The top of a spin coater's cabinet, 824 × 580 mm, must overhang it within 950 × 700 mm of floor and stay light. From its middle, x right, y back in mm, it carries a 314 bowl by a 390 square flange at (-205, 0); M6 drive posts at (-330 and -80, 125); the head's pivot at (-205, 217) (M5 at ±35, ±12), tubes (52 × 16) at (-205, 212); its cylinder's hanger at (-205, 255) (M5 at +29, ±10), its rod (34 clear) at (-205, 257); a console (M4 at (59 and 339, 76 and 292)), cables (26) at (147 and 327, 143); a reed switch at (-357, -112); a relay at (275 ± 38, 88); earth studs (M4) at (250, 120) and (-80, -125); the bowl's own earth stud (14 clear) at (-27, -60); and on its front a nameplate (M4 at x = 234 and 366, 56 below the top). Below, fixing strips lie at x = ±378 and y = 175 and a stiffening beam at y = -187; an off-centre mask shakes it with 225 N; 40 a year.

The deck must be stiff round a large hole and still light. A flat 10 mm steel plate with that hole would weigh 37 kg. A pan folded from 2 mm DC01 weighs about 12 kg: 0.79 m² × 2 mm × 7.85 kg per m² and mm. Its 100 mm aprons act as upright beams along all four edges.

At 864 × 630 mm it overhangs the cabinet by 20 mm at the sides and 25 mm at front and back, and keeps within the floor space.

The bowl's opening is 315 mm, 0.5 mm clear all round, so the bowl drops in and rests by its flange. The studs for the drive posts sit 177 mm from the bowl's axis: outside the opening, yet covered by the flange.

Laser cutting makes every hole in the flat blank, so the many passages need no tools at 40 a year. The steel is powder coated after welding.

The part in FreeCAD (millimetres):

```python
"""Deck."""

import FreeCAD as App
import Part
from FreeCAD import Vector

DOWN = Vector(0, 0, -1)
BACK = Vector(0, 1, 0)
XZ = App.Rotation(Vector(1, 0, 0), 90)
YZ = App.Rotation(Vector(1, 1, 1), 120)
THICK = 2
CLEAR = {3: 3.4, 4: 4.5, 5: 5.5, 6: 6.6}
CLINCH_HOLE = 5.4
DECK_W, DECK_D, DECK_Z, APRON, DECK_R, DECK_LIP = 864, 630, 770, 100, 3, 16
NAMEPLATE_AT = (300, 714)
NAMEPLATE_SCREWS = [(-66, 0), (66, 0)]
DECK_BOND_AT = (250, 120)
BRAKE_AT = (275, 88)
BRAKE_STUDS = [(-38, 0), (38, 0)]
SPINDLE_AT = (-205, 0)
BOWL_R = 157
BOWL_BOND_AT = (178, -60)
BOWL_BOND_HOLE = 14
BOWL_EARTH_AT = (125, -125)
REAR_POSTS = [(x, 125) for x in (-125, 125)]  # from the bowl's axis
PIVOT_Y = 217
LEVER = (38, 25)
STAND_SCREWS = [(x, y) for x in (-35, 35) for y in (-12, 12)]
HANGER_SCREWS = [(29, -10), (29, 10)]
REED_AT = (-152, -112)
REED_HOLE = 16
LINE_Y = -5
LINE_SLOT = (52, 16, 4.5)  # the lines slide through deck and stand
CONSOLE_AT = (199, 92, 855)
PEDESTAL_SCREWS = [(x, y) for x in (-140, 140) for y in (-16, 200)]
CABLE_HOLE, CABLE_HOLES = 26, [(-52, 51), (128, 51)]  # for mains and for 24 V


def level(points, z, about=(0, 0)):
    return [Vector(about[0] + x, about[1] + y, z) for x, y in points]


def upright(points, y, about=(0, 0)):
    return [Vector(about[0] + x, y, about[1] + z) for x, z in points]


def block(x0, x1, y0, y1, z0, z1):
    corner = Vector(min(x0, x1), min(y0, y1), min(z0, z1))
    return Part.makeBox(abs(x1 - x0), abs(y1 - y0), abs(z1 - z0), corner)


def slab(w, d, r, z0, z1, at=(0, 0)):
    box = Part.makeBox(w, d, z1 - z0, Vector(at[0] - w / 2, at[1] - d / 2, z0))
    return box.makeFillet(r, [e for e in box.Edges if e.BoundBox.ZLength > (z1 - z0) / 2])


def drill(d, depth, points, way):
    return [Part.makeCylinder(d / 2, depth, p, way) for p in points]


def section(line, t, r):
    """The section of a sheet, t thick, that lies on the left of a line, with left bends of inside radius r."""
    points = [Vector(*p) for p in line]
    ways = [(b - a).normalize() for a, b in zip(points, points[1:])]
    lefts = [Vector(-w.y, w.x, 0) for w in ways]
    edges = [Part.LineSegment(points[k], points[k] + lefts[k] * t).toShape() for k in (0, -1)]
    reach = r + t
    for off in (0, t):
        last = points[0] + lefts[0] * off
        for k in range(1, len(ways)):
            a, b = lefts[k - 1], lefts[k]
            centre = points[k] + (a + b) * (reach / (1 + a.dot(b)))
            arc = [centre + n * (off - reach) for n in (a, (a + b).normalize(), b)]
            edges += [Part.LineSegment(last, arc[0]).toShape(), Part.Arc(*arc).toShape()]
            last = arc[2]
        edges.append(Part.LineSegment(last, points[-1] + lefts[-1] * off).toShape())
    return Part.Face(Part.Wire(Part.sortEdges(edges)[0]))


def fold(plane, line, t, start, end, r):
    """Folded sheet, from start to end along the plane's normal."""
    sheet = section(line, t, r).extrude(Vector(0, 0, end - start))
    sheet.Placement = App.Placement(plane.multVec(Vector(0, 0, start)), plane)
    return sheet


def pan(w, d, h, t, r, lip):
    """A pan, its face on z = 0 and four sides folded down, with closed corners; front and back have a lip."""
    x, y, bend = w / 2, d / 2, r + t
    line = [(y - lip, -h), (y, -h), (y, 0), (-y, 0), (-y, -h), (lip - y, -h)]
    sheet = fold(YZ, line, t, bend - x, x - bend, r)
    sides = [fold(XZ, [(x, -h), (x, 0), (-x, 0), (-x, -h)], t, bend - y, y - bend, r)]
    for side in (-1, 1):
        sides.append(block(-x, x, side * y, side * (y - t), -h + bend, -bend))
        sides.append(block(side * x, side * (x - t), t + 0.2 - y, y - t - 0.2, -h, -bend))
    return sheet.multiFuse(sides).removeSplitter()


def pivot_holes(t, x=0, y=0):
    """Down from z = 0, about the head's pivot: for the cylinder's rod, the lines, and the screws of stand and hanger."""
    holes = drill(34, t, [Vector(x, y + LEVER[0] + 2, 0)], DOWN)
    holes.append(slab(*LINE_SLOT, -t, 0, (x, y + LINE_Y)))
    return holes + drill(CLEAR[5], t, pivot_screws(0, x, y), DOWN)


def pivot_screws(z, x=0, y=0):
    return level(STAND_SCREWS, z, (x, y)) + level(HANGER_SCREWS, z, (x, y + LEVER[0]))


x, y = SPINDLE_AT
deck = pan(DECK_W, DECK_D, APRON, THICK, DECK_R, DECK_LIP)

holes = drill(2 * BOWL_R + 1, THICK, [Vector(x, y, 0)], DOWN)
holes += drill(6, THICK, level(REAR_POSTS, 0, SPINDLE_AT), DOWN)  # clinch studs, under the bowl's flange
holes += drill(4, THICK, level([BOWL_EARTH_AT], 0, SPINDLE_AT), DOWN)
holes += drill(BOWL_BOND_HOLE, THICK, level([BOWL_BOND_AT], 0, SPINDLE_AT), DOWN)
holes += drill(REED_HOLE, THICK, level([REED_AT], 0, SPINDLE_AT), DOWN)
holes += pivot_holes(THICK, x, PIVOT_Y)
holes += drill(CLEAR[4], THICK, level(PEDESTAL_SCREWS, 0, CONSOLE_AT), DOWN)
holes += drill(CABLE_HOLE, THICK, level(CABLE_HOLES, 0, CONSOLE_AT), DOWN)
holes += drill(4, THICK, level([DECK_BOND_AT], 0) + level(BRAKE_STUDS, 0, BRAKE_AT), DOWN)  # clinch studs, under the pedestal
holes += drill(CLINCH_HOLE, THICK, upright(NAMEPLATE_SCREWS, -DECK_D / 2, (NAMEPLATE_AT[0], NAMEPLATE_AT[1] - DECK_Z)), BACK)

result = deck.cut(holes)
Part.show(result)
```
